Please design the housing of a 120 mm axial fan for a processor cooler, 20,000 a year.

Origin on the axis at mid-thickness, z with the air, y up. The frame hangs between sheet tabs 30.3 apart by four 4.8 x 9.5 self-tapping screws, two on each face, at x = ±52.5, y = 52.5. The tabs are 1 thick, and their bends start at y = 60. Fins begin at z = ±17.5. The cooler's base is at y = -68, and the room ends at x = ±67. Duct fittings, 4.2 across, reach down to y = 58 at x = ±50.5, z = 0.

The impeller has a 56.5 tip radius and turns at 3,000 rpm. The motor has a 9 mm bearing tube and a 37 mm board whose back sits at z = 4. Its shaft clip goes on from the outlet side after the motor is in. The 2.4 lead has a plug 10.4 wide and 5.8 high already fitted, and a pull mustn't reach its joints. Plastics: UL 94 V-0. The fan can be fitted either way round, so the flow must be marked.

The shape is full of curves and small features, so I mould it in PBT-GF30 V0, with side cores for the outside between the flanges. The frame is 120 wide and 30 thick. Its bore narrows to a 57.5 radius, 1 mm off the blade tips, and flares at both ends.

Flanges 4.4 thick have 4.3 holes in which the screws cut their threads. Between the flanges the top corners are open, which leaves room for the duct fittings. A second pair of holes sits 42 below the axis, where the lower corners are cut back. The top edges are eased by 0.4 beside the tabs' bends.

Four struts on the outlet side carry a dish for the motor. Six crush ribs centre the bearing tube, with glue between them. An 8 mm hole gives access to the shaft clip. The plug passes a 7 x 11.4 window, and the lead lies in a groove along the widest strut, gripped by three pairs of nips. An arrow on the side shows the flow.

The part in CadQuery (millimetres):

```python
"""Fan frame."""

from math import atan2, degrees, hypot, radians, tan
import cadquery as cq

FAN_W, FAN_T, FAN_PITCH, FAN_HOLE, FAN_CORNER = 120, 30, 105, 4.3, 4.5
FLANGE_T, FLANGE_R, LOW_HOLE, LOW_EDGE = 4.4, 63.5, 42, 46.5
BORE_R, BARREL_R, BELL_R, BELL_L, RIM_T = 57.5, 59.7, 61.5, 7, 1.3
RIB_T, RIB_CLEAR, DRAFT = 1.6, 4, 1.5
FAN_HOLES = [(s * FAN_PITCH / 2, y) for s in (1, -1) for y in (FAN_PITCH / 2, -LOW_HOLE)]
STRUT_Z = FAN_T / 2 - FLANGE_T
STRUT_W, STRUTS, LEAD_ANGLE, LEAD_STRUT_W, LEAD_D, LEAD_R = 4, 4, -45, 6.5, 2.4, 15
DISH_R, WALL, BOSS_Z, ROOT_R = 22, 2, 4, 0.8
EASE_T, EASE_L = 0.4, 4  # the top edges stand clear of the tabs' bends
NIPS, NIP_GAP, NIP_D = (26, 42, 58), 2, 1.6  # pairs of ribs that grip the lead
WINDOW_R, WINDOW_L, WINDOW_W = 14, 7, 11.4  # the plug passes the motor's dish
DISH_HOLE = 8  # the way to the clip on the motor's shaft
ARROW = [(1, -4.5), (1, 0.5), (3, 0.5), (0, 4.5)]  # half the arrow that shows the air's way
TUBE_D = 9
GLUE_GAP = 0.08
HUB_DRAFT = 0.7
GRIP_D, GRIP, TUBE_GRIPS, TUBE_GRIP_L = 1.6, 0.04, 6, 8  # crush ribs centre and grip the bearing tube
Z_AXIS = (0, 0, 0), (0, 0, 1)


def rounded(corners):
    """The face inside corners (x, y) or (x, y, radius)."""
    face = cq.Sketch().face(cq.Wire.makePolygon([cq.Vector(c[0], c[1], 0) for c in corners], close=True))
    for x, y, *radius in corners:
        if radius and radius[0]:
            face = face.vertices(cq.selectors.NearestToPointSelector((x, y, 0))).fillet(radius[0]).reset()
    return face


def slope(height, angle):
    return height * tan(radians(angle))


def turned(*profile):
    """The solid of revolution about z of a profile of (r, z) or (r, z, radius)."""
    return cq.Workplane("XZ").placeSketch(rounded(profile)).revolve(360, (0, 0, 0), (0, 1, 0))


def fan_throat():
    """The air's way through the frame: narrowest at the struts, with a bell at each end that the sides clip."""
    z, mouth = FAN_T / 2, FAN_W - 2 * RIM_T
    throat = turned((0, -z), (BELL_R, -z), (BORE_R + slope(STRUT_Z + z - BELL_L, HUB_DRAFT), BELL_L - z, BELL_L),
                    (BORE_R, STRUT_Z), (BELL_R - 1, z), (0, z))
    lower = cq.Workplane("XY", origin=(0, 0, -z)).rect(mouth, mouth).extrude(z + STRUT_Z, taper=DRAFT)
    upper = cq.Workplane("XY", origin=(0, 0, z)).rect(mouth, mouth).extrude(-FLANGE_T, taper=DRAFT)
    return throat.intersect(lower.union(upper))


def frame_body():
    z, far = FAN_T / 2, FAN_W * 0.75
    side = [(BARREL_R, STRUT_Z / 2, FLANGE_T), (BELL_R, STRUT_Z, ROOT_R), (far, STRUT_Z + slope(far - BELL_R, DRAFT), 0), (far, z, 0), (0, z, 0)]
    plate = (
        cq.Workplane("XY", origin=(0, (FAN_W / 2 - LOW_EDGE) / 2, 0))
        .box(FAN_W, FAN_W / 2 + LOW_EDGE, FAN_T)
        .edges("|Z").fillet(FAN_CORNER)
    )
    outline = (
        cq.Workplane("XY", origin=(0, 0, -z)).circle(FLANGE_R).extrude(FAN_T)
        .intersect(cq.Workplane("XY").box(FAN_W, FAN_W, FAN_T))
        .union(plate)
        .edges("|Z")
        .filter(lambda e: abs(e.Center().y + LOW_EDGE) < 0.01 and abs(e.Center().x) < FAN_PITCH / 2)
        .fillet(FAN_CORNER)
    )
    body = turned(*[(r, -h, radius) for r, h, radius in reversed(side)], *side).intersect(outline)
    for x, y in FAN_HOLES:  # a rib between the flanges points at each pair of holes
        rib = cq.Workplane("XY").box(hypot(x, y) - RIB_CLEAR, RIB_T, FAN_T - FLANGE_T, centered=(False, True, True))
        body = body.union(rib.rotate(*Z_AXIS, degrees(atan2(y, x))))
    arrow = (
        cq.Workplane("YZ", origin=(FAN_W / 2, 0, 0))
        .polyline(ARROW + [(-u, v) for u, v in reversed(ARROW[:-1])]).close()
        .extrude(-1)
    )
    return body.union(arrow)


def lead_channel():
    """A groove along one strut, which opens into the motor's dish. Its nips take a pull off the lead's solder joints."""
    mouth = cq.Workplane("XY", origin=(0, 0, FAN_T / 2))
    channel = (
        mouth.center(LEAD_R - LEAD_D + FAN_W / 4, 0)
        .rect(FAN_W / 2, LEAD_D + 0.3)
        .extrude(-LEAD_D - 0.2, taper=DRAFT)
    )
    nips = (
        mouth.pushPoints([(r, s * (NIP_GAP + NIP_D) / 2) for r in NIPS for s in (1, -1)])
        .circle(NIP_D / 2)
        .extrude(-FLANGE_T)
    )
    return channel.cut(nips).rotate(*Z_AXIS, LEAD_ANGLE)


def grips(d, count, z, length):
    """Crush ribs round a seat for the diameter d."""
    return (
        cq.Workplane("XY", origin=(0, 0, z))
        .polarArray((d + GRIP_D) / 2 - GRIP, 0, 360, count)
        .circle(GRIP_D / 2)
        .extrude(length)
    )


z = FAN_T / 2
frame = frame_body().cut(fan_throat())

# struts, and the dish and boss that carry the motor
floor, seat, boss, lean = z - WALL, TUBE_D / 2 + GLUE_GAP, TUBE_D / 2 + WALL, slope(FLANGE_T, DRAFT)
carrier = turned((0, z), (DISH_R - lean, z), (DISH_R, STRUT_Z), (DISH_R - WALL, STRUT_Z), (DISH_R - WALL - lean, floor, ROOT_R),
                 (boss + 2 * lean, floor, ROOT_R), (boss, BOSS_Z), (seat, BOSS_Z), (seat, floor), (0, floor))
carrier = carrier.union(grips(TUBE_D, TUBE_GRIPS, floor, -TUBE_GRIP_L))
strut_l = BELL_R - DISH_R + WALL
for i in range(STRUTS):
    strut = (
        cq.Workplane("XY", origin=(DISH_R - WALL / 2 + strut_l / 2, 0, STRUT_Z))
        .rect(strut_l, STRUT_W if i else LEAD_STRUT_W)
        .extrude(FLANGE_T, taper=DRAFT)
    )
    carrier = carrier.union(strut.rotate(*Z_AXIS, LEAD_ANGLE + i * 360 / STRUTS))

window = (
    cq.Workplane("XY", origin=(WINDOW_R, 0, floor))
    .box(WINDOW_L, WINDOW_W, WALL, centered=(True, True, False))
    .edges("|Z").fillet(1)
    .rotate(*Z_AXIS, LEAD_ANGLE)
)
ease = (
    cq.Workplane("YZ")
    .polyline([(FAN_W / 2 - EASE_L, z), (FAN_W / 2, z - EASE_T), (FAN_W / 2, z)]).close()
    .extrude(FAN_W / 2, both=True)
)
holes = (
    cq.Workplane("XY", origin=(0, 0, -z))
    .pushPoints(FAN_HOLES)
    .circle(FAN_HOLE / 2)
    .extrude(FAN_T)
)
dish_hole = cq.Workplane("XY", origin=(0, 0, -z)).circle(DISH_HOLE / 2).extrude(FAN_T)

result = (
    frame.union(carrier)
    .cut(lead_channel())
    .cut(window)
    .cut(dish_hole)
    .cut(holes)
    .cut(ease)
    .cut(ease.mirror("XY"))
)
```
